Two people carry this television cabinet by the bottom members of its end frames. One such member is wanted here: it joins two upright stiles and holds the foot of a thin infill panel.

Sizes are from the member's underside, 80 above the floor, and from the end's show face.
- The stiles are 22 thick and 265 apart. Each has a mortise 8 wide, 25 deep and 31.2 high, centred 21.5 up and 11 behind the show face.
- The panel is 6 thick, centred 11 behind the show face. Its lower edge must sit at 38 up, out of sight, with the opening above starting at 45 up.
- Lifting one end of the empty cabinet puts 155 N on the member.
- It is seen from the side, in a living room at 35 to 65% humidity.
- Each cabinet has two, so 3,000 a year.

I choose oak, planed to the stiles' 22 mm so that the frame finishes flush, and 45 high to meet the panel opening. Sawing and router work suit such a plain strip.

A groove 6.4 wide and 8 deep along the top hides the panel's edge and leaves 1 mm under it. The walls beside the groove are 7.8 mm thick. Tenons 24 long, 31 high and 7.8 thick stop at 37 mm up, level with the groove's floor, so the groove doesn't cut into them.

Lifting hardly stresses it: with only the 37 mm below the groove counted, 155 N at mid-span gives 155 x 265 / 4 / (22 x 37² / 6) = 2 N/mm². The lower show edge is rounded to 2 mm, where fingers close round it.

CAD program (CadQuery, mm):

```python
"""Lower side rail."""

import cadquery as cq

CASE_D = 405
STOCK = 22  # thickness of the frames
POST = 70
LOWER_RAIL = 45
THIN = 6
EASE = 2
MORTISE = 8
TENON_L = 24
SHOULDER = 6
GROOVE = 8
FIT = 0.2
SHEET_FIT = 0.4
SIDE_SPAN = CASE_D - 2 * POST
LOWER_TENON_Y = (SHOULDER, LOWER_RAIL - GROOVE)
PANEL_GROOVE = THIN + SHEET_FIT


# A planed strip along x that stands on y = 0
rail = (
    cq.Workplane("XY", origin=(0, 0, -STOCK))
    .box(SIDE_SPAN, LOWER_RAIL, STOCK, centered=(True, False, False))
    .edges("<Y and >Z")
    .fillet(EASE)
)

# The panel groove runs through
groove = cq.Workplane("XY", origin=(0, LOWER_RAIL - GROOVE, -STOCK / 2)).box(
    SIDE_SPAN, GROOVE, PANEL_GROOVE, centered=(True, False, True)
)

# A tenon beyond each shoulder, as one bar through the rail
tenons = cq.Workplane("XY", origin=(0, LOWER_TENON_Y[0], -STOCK / 2)).box(
    SIDE_SPAN + 2 * TENON_L,
    LOWER_TENON_Y[1] - LOWER_TENON_Y[0],
    MORTISE - FIT,
    centered=(True, False, True),
)

result = rail.cut(groove).union(tenons)
```
